The hood of a laboratory dispenser turns back 100° for service and then rests on its two hinges. The part wanted is the moving half, fixed to the hood's 3 mm plastic rear wall, which leans 2° forward when the hood is shut. From the 3 mm hinge pin, measured along and square to that wall, the wall's outer face is 5 mm forward and its foot 7 mm up; it has a 3.4 mm hole 17 mm up, between two ribs 12.8 mm apart. The fixed half has a 5 mm wide tongue on the pin, reaching 3.8 mm above and behind it, and shoulders 4.6 mm below the pin on both sides, which end flush with the tongue at the rear and on which the leaf must come to rest. The hood weighs about 10 N, and when open its centre of mass lies about 100 mm behind the pins. Make 2,000 a year, fit for wiping with ethanol.

With the hood open, each leaf holds 5 N at 100 mm and rests on the shoulders' rear edges, 3.8 mm behind the pin and 4.6 mm below it. They push square to the leaf's face, which lies 4 mm from the pin, so their lever is √(3.8² + 4.6² - 4²) = 4.4 mm. That gives 5 x 100 / 4.4 = 114 N at edges and pin, so the leaf is milled from 6061 aluminium and anodised. The fork's two 3.4 mm arms bear on the pin with 114 / (2 x 3.4 x 3) = 5.6 MPa.

The slot is 5.2 mm wide for the 5 mm tongue. Its root lies 5.5 mm from the pin, just enough to swing past the tongue's corner at 5.4 mm. The lower end is rounded to 4 mm and clears the shoulders by 0.6 mm.

Upward the leaf reaches 38 mm from the pin, far past its screw. The open hood tips over this end and pulls the screw with only 5 x (100 - 38) / 21 = 15 N, which the plastic wall can bear. At 12 mm wide it fits between the ribs, which stop it turning on that one screw. The screw's head is sunk.

The model, in build123d:

```python
"""Hinge leaf. Its origin is at the foot of the wall's outer face, midway between the ribs; x points to the rear, z up the wall."""

from build123d import *

HINGE_W = 12
HINGE_T = 9
TONGUE = 5
FORK = 9.5
HINGE_PIN = (5, -7)
LEAF_SCREW = 10
CLEAR = {3: 3.4, 4: 4.5}
X = Vector(1, 0, 0)
Y = Vector(0, 1, 0)
BASE = (Align.CENTER, Align.CENTER, Align.MIN)
CUT = Mode.SUBTRACT


def facing(at, way, x=None):
    """A place at a point, with its z along way."""
    return Plane(origin=at, x_dir=x, z_dir=way).location


def block(xs, ys, zs, mode=Mode.ADD):
    with Locations((min(xs), min(ys), min(zs))):
        Box(*(abs(b - a) for a, b in (xs, ys, zs)), align=Align.MIN, mode=mode)


def outline(points, mode=Mode.ADD):
    """A polygon of (x, y), or (x, y, corner radius)."""
    face = Face(Wire.make_polygon([p[:2] for p in points]))
    for p in points:
        if len(p) > 2:
            face = face.fillet_2d(p[2], [face.vertices().sort_by_distance((*p[:2], 0))[0]])
    add(face if face.normal_at().Z > 0 else -face, mode=mode)


def bore(mouths, way, d, depth, mode=CUT):
    with Locations(*[facing(p, way) for p in mouths]):
        Cylinder(d / 2, depth, align=BASE, mode=mode)


(px, pz), half = HINGE_PIN, HINGE_W / 2
with BuildPart() as leaf:
    with BuildSketch(Plane.XZ):
        outline([(0, pz - 4, 4), (HINGE_T, pz - 4, 4), (HINGE_T, 2), (5, 31, 1), (0, 31)])
    extrude(amount=half, both=True)
    block((-1, 10), (-TONGUE / 2 - 0.1, TONGUE / 2 + 0.1), (pz - 4, pz - 4 + FORK), CUT)
    bore([(px, -half, pz)], Y, 3.1, HINGE_W)
    bore([(0, 0, LEAF_SCREW)], X, CLEAR[3], 9)
    bore([(4.5, 0, LEAF_SCREW)], X, 6, 5)

result = leaf.part
```
